- Shows the tilt of a balance beam on a dial above it.
- Datum: the beam's pivot axis, along y; z up, y toward the reader.
- Fixing: one M3 screw, straight down at x = 0, y = 0, into the beam's top at z = 14.
- Dial: its face passes through y = -9.2, z = 89 and leans back 15 degrees from the vertical. The marks begin 99 mm from the axis, one degree apart.
- A column stands behind, with its front at y = -22, and just under the dial at y = -10. The pointer must not touch it.
- Swing is 3.6 degrees each way.
- The beam rights itself with only about 950 g mm/rad. Weight above the axis takes away from that.
- No load but its own weight and an occasional finger.
- One per balance, 10,000 a year.

Weight above the pivot is what this part must avoid, so it is 0.8 mm aluminium sheet (5052). It weighs about 1.5 g with its centre some 39 mm up, which takes 1.5 x 39 = 59 g mm from the beam's 950. Steel would take about 170.

A short foot lies on the beam under the screw, with a 3.4 mm hole. From it the blade rises at y = -6, in front of the column. It is 11 mm wide up to z = 61, where a finger might bend it, and then narrows to a needle 2.4 mm wide.

At z = 84.5 the needle bends back by 15 degrees and follows the dial 1.5 mm in front of its face, close enough to keep parallax small. It tapers to 1 mm at z = 102, so the tip overlaps the start of the marks.

A progressive die pierces, trims and folds it. Black anodising makes it stand out.

The model, in FreeCAD:

```python
"""Pointer."""

from math import cos, radians, sin, tan

import FreeCAD as App
import Part
from FreeCAD import Vector

M3_CLEAR = 3.4
BEAM_CROWN = 14
DIAL_LEAN = 15
POINTER_T, POINTER_Y, POINTER_W, POINTER_FOOT, POINTER_SHOULDER, POINTER_TIP = 0.8, -6, 11, 5, 61, 102
POINTER_KNEE = 84.5  # from here it leans with the dial, 1.5 in front of it
POINTER_BLADE = [(POINTER_W / 2, POINTER_SHOULDER), (1.2, POINTER_SHOULDER + 1), (1.2, POINTER_KNEE + 1), (0.5, POINTER_TIP + 0.2)]


def both_sides(half):
    """A closed outline from its +x half."""
    return [*half, *[(-x, y) for x, y in reversed(half) if x], half[0]]


def bend_edges(shape, *corners):
    """The edges across the strip at the given (y, z) corners."""
    return [
        min(shape.Edges, key=lambda edge: edge.CenterOfMass.distanceToPoint(Vector(0, y, z)))
        for y, z in corners
    ]


t = POINTER_T
lean = radians(DIAL_LEAN)
front, back = POINTER_Y - t / 2, POINTER_Y + t / 2
tip_y = POINTER_Y - (POINTER_TIP - POINTER_KNEE) * tan(lean)
tip_dy, tip_dz = t / 2 * cos(lean), t / 2 * sin(lean)
knee_dz = t / 2 * tan(lean / 2)

heel_outside, heel_inside = (front, BEAM_CROWN), (back, BEAM_CROWN + t)
knee_outside, knee_inside = (back, POINTER_KNEE + knee_dz), (front, POINTER_KNEE - knee_dz)

profile = [
    (POINTER_FOOT, BEAM_CROWN),
    heel_outside,
    knee_inside,
    (tip_y - tip_dy, POINTER_TIP - tip_dz),
    (tip_y + tip_dy, POINTER_TIP + tip_dz),
    knee_outside,
    heel_inside,
    (POINTER_FOOT, BEAM_CROWN + t),
    (POINTER_FOOT, BEAM_CROWN),
]
strip = Part.Face(Part.makePolygon([Vector(-POINTER_W / 2, y, z) for y, z in profile]))
strip = strip.extrude(Vector(POINTER_W, 0, 0))
strip = strip.makeFillet(t, bend_edges(strip, heel_inside, knee_inside))
strip = strip.makeFillet(2 * t, bend_edges(strip, heel_outside, knee_outside))

outline = both_sides([(POINTER_W / 2, 0), *POINTER_BLADE])
blade = Part.Face(Part.makePolygon([Vector(x, -2 * POINTER_W, z) for x, z in outline]))
blade = blade.extrude(Vector(0, 4 * POINTER_W, 0))

screw_hole = Part.makeCylinder(M3_CLEAR / 2, 2 * BEAM_CROWN)

result = strip.common(blade).cut(screw_hole)
Part.show(result)
```
